A motor's angle sensor reads a small magnet on the end of the shaft. Design the piece that carries the magnet. Datum: the shaft's end face.
- Shaft: pilot bore 8 H7, 6.5 deep, then an M6 thread down to 16.
- Magnet: 8 x 2.5 disc, magnetised across, glued in. Its face must stand 14.5 out.
- Sensor: 15.8 out. Magnet and sensor may be 0.3 off centre in all.
- The shaft carries stray field from rotor and brake, which must not be led to the sensor.
- It passes the brake's 30 mm bore, and a 13.5 mm hole in a sheet between 9.7 and 10.5 out.
- 3,000 rpm in both directions, about 100 C.

Steel would lead the shaft's field straight to the sensor, so the holder is brass, which also turns freely. It comes from hexagon bar 13 across flats. The first 6 mm keep the hexagon for a spanner, and no flats need milling.

A thread alone centres poorly. A pilot of 7.985, 6 long, therefore does that work in the shaft's 8 mm bore, and the M6 stud behind it only pulls. The stud ends 14 deep, short of the end of the tapping, and has a relief groove next to the pilot. Thread-locking compound holds it when the motor reverses.

Beyond the hexagon the nose is 12 across and clears the sheet's hole by 0.75 all round. The pocket for the magnet is 8.05 wide and 2.5 deep, turned true to the pilot, so the magnet ends flush at 14.5.

The model, in build123d:

```python
"""Magnet holder. Brass, to keep the shaft's stray field off the sensor; its pilot centres it, and z = 0 lies on the end of the shaft."""

from build123d import *

LEAD_IN = 0.5
SHAFT_END = 129
TAIL_THREAD = (6, 16, 18)
TAIL_PILOT = (8, 6.5)  # H7, centres the magnet holder: diameter, depth
BOARD_AT = 146
SENSOR = (1.2, 1.3)  # height of the chip, gap to the magnet
SENSOR_MAGNET = (8, 2.5)  # magnetised across
HOLDER = (13, BOARD_AT - sum(SENSOR) - SHAFT_END, 14)  # across flats, length, stud
HOLDER_HEX_L = 6
HOLDER_NOSE_D = 12
HOLDER_PILOT = (TAIL_PILOT[0] - 0.015, 6)  # diameter, length


def outline(points, plane=Plane.XY):
    """A face through corners (x, y) or (x, y, radius)."""
    with BuildSketch(plane) as sketch:
        with BuildLine():
            Polyline(*[p[:2] for p in points], close=True)
        make_face()
        for x, y, radius in (p for p in points if len(p) == 3):
            fillet(sketch.vertices().sort_by_distance((x, y, 0))[0], radius)
    return sketch.sketch


def half_section(points):
    """The same with corners (radius, z), to be revolved about z."""
    return outline(points, Plane.XZ)


def groove_cut(floor, mouth, start, width):
    return half_section([(floor, start), (mouth, start), (mouth, start + width), (floor, start + width)])


HOLDER_RELIEF = (0.7, 2)  # depth, width
MAGNET_POCKET_R = SENSOR_MAGNET[0] / 2 + 0.025
HOLDER_STUD = [
    (TAIL_THREAD[0] / 2 - 0.7, -HOLDER[2]), (TAIL_THREAD[0] / 2, 0.7 - HOLDER[2]), (TAIL_THREAD[0] / 2, -HOLDER_PILOT[1]), (HOLDER_PILOT[0] / 2 - 0.4, -HOLDER_PILOT[1]),
    (HOLDER_PILOT[0] / 2, 0.4 - HOLDER_PILOT[1]), (HOLDER_PILOT[0] / 2, 0), (HOLDER[0] / 2 - 0.3, 0), (HOLDER[0] / 2 + 1.2, 1.5),
]
HOLDER_NOSE = [(HOLDER_NOSE_D / 2 - LEAD_IN, HOLDER[1]), (HOLDER_NOSE_D / 2, HOLDER[1] - LEAD_IN), (HOLDER_NOSE_D / 2, HOLDER_HEX_L + 1), (HOLDER[0] / 2 + 1.2, HOLDER_HEX_L)]

(flats, length, stud), (deep, wide), pocket = HOLDER, HOLDER_RELIEF, MAGNET_POCKET_R
with BuildPart() as holder:
    with BuildSketch(Plane.XY.offset(-stud)):
        RegularPolygon(flats / 2, 6, major_radius=False)
    extrude(amount=stud + length)
    revolve(half_section([
        (0, -stud), *HOLDER_STUD, *HOLDER_NOSE[::-1],
        (pocket + 0.3, length), (pocket, length - 0.3), (pocket, length - SENSOR_MAGNET[1]), (0, length - SENSOR_MAGNET[1]),
    ]), Axis.Z, mode=Mode.INTERSECT)
    revolve(groove_cut(TAIL_THREAD[0] / 2 - deep, flats, -HOLDER_PILOT[1] - wide, wide), Axis.Z, mode=Mode.SUBTRACT)

result = holder.part
```
